The free-running pivot of a 64 g tilting camera head is wanted, to be fitted from outside after the head has been lowered into its frame. Outward from the robot's middle, the head's trunnion is 6 mm round with flats 4.6 mm across from 22.4 to 26.7 mm, with a hole for a 2.6 mm screw in its end, and the frame has a 9.2 mm bore from 21.9 to 26.5 mm in a boss 13.6 mm across, with a slot 6.3 mm wide from the bore up through the top, by which the trunnion drops in. The head turns only 45°, at 15° a second, but a dog may knock it sideways, the bearing runs dry, and the yearly need is 50,000.

The bush fills the gap between trunnion and bore, and so locks the head in its cradle. Acetal runs dry against the frame.

Its journal is 9 mm across, with 0.1 mm of play all round, and 4.3 mm long. The flatted hole makes it turn with the head, so the wear stays on the round journal and the screw isn't worked loose. Both the journal's nose and the hole's mouth are bevelled, because the fitter pushes it in blind.

A flange 13.6 mm across and 2.4 mm thick matches the frame's boss and takes sideways knocks. It stands 0.2 mm clear of the boss when the screw is tight, so the head stays free to turn. Journal and hole are formed in the same half of the mould.

The part in build123d (millimetres):

```python
"""Pivot bush. The right pivot."""

import math
from build123d import *

UP = (0, 0, 1)
ADD, CUT, CLIP = Mode.ADD, Mode.SUBTRACT, Mode.INTERSECT
DRAFT = 1
LARGE_CLEAR = 2.9
JOURNAL_D = 9
PIVOT_BOSS_D = 13.6
TRUNNION_D, TRUNNION_FLATS, TRUNNION_X, PIVOT_SCREW_X = 6, 4.6, (20.2, 22.4, 26.7), 29.1


def lean(length, draft=DRAFT):
    return length * math.tan(math.radians(draft))


def bore(mouth, way, d, depth, draft=0, mode=CUT):
    """A hole, or with ADD a solid round, that runs along way and is d across at its mouth."""
    plane = Plane(mouth, z_dir=way)
    pin = Solid.make_cone(d / 2, d / 2 - lean(depth, draft), depth, plane) if draft else Solid.make_cylinder(d / 2, depth, plane)
    return add(pin, mode=mode)


def turned(*points, mode=ADD):
    """A body of revolution about z through (radius, height) points."""
    with BuildSketch(Plane.XZ) as half:
        with BuildLine():
            Polyline(*points, close=True)
        make_face()
    return revolve(half.sketch, Axis.Z, mode=mode)


def flatted(plane, d, across, both=True):
    """A round section with one flat or two."""
    with BuildSketch(plane) as sketch:
        Circle(d / 2)
        with Locations((0, 0 if both else (across - d) / 2)):
            Rectangle(d + 1, across, mode=CLIP)
    return sketch.sketch


def journal():
    """A journal that slides over the flats of a trunnion, and the hole of its screw."""
    (_, start, end), r = TRUNNION_X, JOURNAL_D / 2
    turned((0, start), (r - 0.45, start), (r - 0.05, start + 0.4), (r, end), (0, end))
    extrude(flatted(Plane.XY.offset(start), TRUNNION_D + 0.06, TRUNNION_FLATS + 0.06), amount=end - start, mode=CUT)
    bore((0, 0, start), UP, TRUNNION_D + 0.7, 1.1, 45)
    bore((0, 0, end), UP, LARGE_CLEAR, 4)


with BuildPart() as bush:
    bore((0, 0, TRUNNION_X[2]), UP, PIVOT_BOSS_D, PIVOT_SCREW_X - TRUNNION_X[2], mode=ADD)
    journal()

result = bush.part
```
